Sheet covers close the sides of a robot's tubular cage. Each needs one fixing at its upper edge, and this tab provides it. The datum is the screw's axis on the cover's inner face.

- Cover: 2 mm sheet, leaning inward by 24 degrees, with a 6.6 mm hole for an M5 × 8 button-head screw. It ends 14 mm above the hole.
- Cage tube: 304, 25 mm outside, level and parallel to the cover. Its axis lies 32.6 mm up along the cover and 3.7 mm outward from the inner face.
- The screw is turned from outside; nobody can hold a nut behind it.
- Load: a hand pulling at the cover with 200 N.
- Wet and foul; 80 a year.

With no access behind, the tab itself has to carry the thread. I make it 5 mm thick, so the M5 screw, with 6 mm left after the cover, uses the full thickness.

The tab lies flat against the cover and runs straight up to the tube, in line with the sheet's lean. So it needs no bend, and one laser-cut blank of 304 fits both sides of the robot. It is 26 mm wide and 32.6 mm long: 12 mm below the screw and 20.6 mm above it, where its square end meets the tube and is welded.

A pull of 200 N bends that end at 200 × 20.6 / (26 × 5² / 6) = 38 MPa, far below yield. The two free corners are rounded to 5 mm, since hands reach in here when the cover is off.

The part in CadQuery (millimetres):

```python
"""Top tab."""

import math
import cadquery as cq

HOOP = (25, 2)
HOOP_Y = 178
HOOP_Z = 625
SIDE_Y, SIDE_T, SIDE_KNEE, SIDE_LEAN = 230, 2, 503, 24
SIDE_BEND_R = 3
SIDE_TOP_SCREW = (433, 98)
TAB_W = 26
COVER_TAB_T = 5


def hoop_centre():
    """The hoop's centre as seen from the tab: x along the leaning side cover, z through the tab."""
    lean = math.radians(SIDE_LEAN)
    bend = SIDE_BEND_R + SIDE_T
    up, inward = HOOP_Z - SIDE_KNEE, SIDE_Y - HOOP_Y - bend
    x = up * math.cos(lean) + inward * math.sin(lean) - SIDE_TOP_SCREW[1]
    z = inward * math.cos(lean) - up * math.sin(lean) + bend - SIDE_T
    return x, z


centre_x, centre_z = hoop_centre()
off = max(0, -centre_z, centre_z - COVER_TAB_T)
end = centre_x - math.sqrt((HOOP[0] / 2) ** 2 - off ** 2)

result = (
    cq.Workplane("XY")
    .moveTo((end - 12) / 2, 0)
    .rect(end + 12, TAB_W)
    .extrude(COVER_TAB_T)
    .edges("|Z")
    .edges("<X")
    .fillet(5)
    .faces(">Z")
    .workplane(origin=(0, 0, 0))
    .hole(5)
)
```
